- Holds a forming roller up in its sleeve by passing a spring's push to the roller's spindle. It must come off by hand, without tools, when a roller is changed.
- Spindle: hardened steel, 5.96 mm across. Below its 1.5 mm high head is a neck 4 mm across and 4 mm long. Datum: the head's underside.
- Coil spring below: 11 or 13 mm outside, its end at 1.5 mm under the datum, pushing with 5 to 39 N.
- With the lighter spring the spindle turns inside the keeper; with the stiffer one they turn together.
- At the end of the roller's travel the keeper lands on the sleeve's end, 8 to 9 mm across.
- Must not work loose at 1,200 rpm. Wet.
- 900 a year.

A side slot makes it removable by hand, but a slot alone could fly off sideways. So the keeper has a socket on top, 6.2 mm across and 1 mm deep, into which the spring lifts it round the spindle's head. To take it off, the fitter presses it down a little over 1 mm and slides it out along the slot. The 4 mm neck leaves room for that.

The slot is 4.2 mm wide and runs from the centre to the rim. The web between socket and spring is 1.5 mm thick, which puts the spring's end where it is wanted. A 13.5 mm recess under the web takes either spring, inside a 16 mm outside diameter. Its rim reaches 1 mm down round the spring's end. Open only 4.2 mm at the slot, that rim would catch the spring, which the spindle holds back, and the keeper couldn't slide off. So the recess runs right out through the rim on the slot's side, 13.5 mm wide and 1 mm deep, and the keeper slides off over the spring, with 0.25 mm to spare on each side of the 13 mm one.

A steel spindle turns against the web, so I make it of phosphor bronze. It is a small round piece: turned from bar, then slotted with a cutter, which also opens the recess. That leaves the rim two sharp ends, which are blunted for the fitter's fingers.

The part in CadQuery (millimetres):

```python
"""Keeper. Slides onto the spindle's neck; the spring then lifts its socket over the spindle's head.

z = 0 is the keeper's lower rim; the datum, the underside of the spindle's head, is at z = 2.5.
"""

import cadquery as cq

FINE_EDGE = 0.3
KEEPER_D = 16
KEEPER_H = 3.5
KEEPER_RECESS = 13.5
KEEPER_STEP = 1
KEEPER_SLOT = 4.2
KEEPER_SOCKET = 6.2

keeper = (
    cq.Workplane("XY")
    .circle(KEEPER_D / 2)
    .extrude(KEEPER_H)
    .edges("%CIRCLE")
    .chamfer(FINE_EDGE)
    .faces(">Z")
    .workplane(origin=(0, 0, KEEPER_H))
    .hole(KEEPER_SOCKET, KEEPER_STEP)
)
# The slot lets the spindle's neck out; the recess runs out on the same side, to let the spring out.
for width, depth in ((KEEPER_SLOT, KEEPER_H), (KEEPER_RECESS, KEEPER_STEP)):
    keeper = keeper.cut(
        cq.Workplane("XY")
        .center(KEEPER_D / 2, 0)
        .slot2D(KEEPER_D + width, width)
        .extrude(depth)
    )

result = keeper
```
